At the tip of a tractor's front arm, one part joins the arm's tube to the fork that holds the steering head. The wheel runs 48.4 mm outboard of the arm's axis, which is the datum.

Requirements:
- Behind it: a box tube 88.9 wide and 177.8 high, 7.9 mm wall, welded square to the part and centred on the datum.
- Ahead of it: two fork cheeks 12.7 mm thick and 200 mm high, 208 mm over their outer faces, centred on the wheel's plane.
- Also ahead, and welded on: a 101.6 mm square cross tube, its centre 45 mm below the datum.
- Two gussets brace the outboard overhang to the arm's tube.
- Five cables, up to 12 mm thick, come out of the tube here and need an edge trim.
- Wheel load 7.5 kN upward, and 4.5 kN sideways at the ground, 0.81 m below.
- 40 a year.

The side load twists the fork by 4.5 × 0.81 = 3.6 kNm about the arm. The cheeks' middles are 195 mm apart, so they pass it on as a pair of forces of about 19 kN, one up and one down. A flat plate takes these in its own plane, where it is stiffest. I choose 15.9 mm S355, laser-cut.

The outline is a plain rectangle, 208 × 200 mm, flush with the cheeks' outer faces and ends. It sits off-centre on the arm and overhangs the tube by 108 mm on the wheel's side. That is the side the gussets brace.

The cable window is 60 × 64 mm with 14 mm corners, centred 42 mm above the axis. It lies inside the tube's 73 × 162 mm bore, so the tube's weld runs unbroken all round. Its lower edge is 4 mm above the cross tube, so the cables come out over the tube and not against it.

CAD program (CadQuery, mm):

```python
"""Arm end."""

import cadquery as cq

T13 = 12.7
T16 = 15.88
END_PLAY = 0.8
COLUMN_W = 177.8
COLUMN_X = 520
WALL_X, WALL_GAP = COLUMN_X + COLUMN_W / 2, 160
ARM_X = WALL_X + T13 + WALL_GAP / 2
PIVOT_BUSH = (44, 26, 53, 2)
ARM_WINDOW = (60, 64, 14)
ARM_WINDOW_UP = 42
HEAD_X = 750
HOUSING_D = 127
STUB_BOSS = 25.4
YOKE_GAP = HOUSING_D + 2 * (STUB_BOSS + PIVOT_BUSH[3]) + END_PLAY
YOKE_GRIP = YOKE_GAP + 2 * T13
YOKE_HALF = 100

width, height, radius = ARM_WINDOW
window = (
    cq.Workplane("XY")
    .box(width, height, T16)
    .edges("|Z")
    .fillet(radius)
    .translate((0, ARM_WINDOW_UP, 0))
)

end = (
    cq.Workplane("XY")
    .box(YOKE_GRIP, 2 * YOKE_HALF, T16)
    .translate((HEAD_X - ARM_X, 0, 0))
    .cut(window)
)

result = end
```
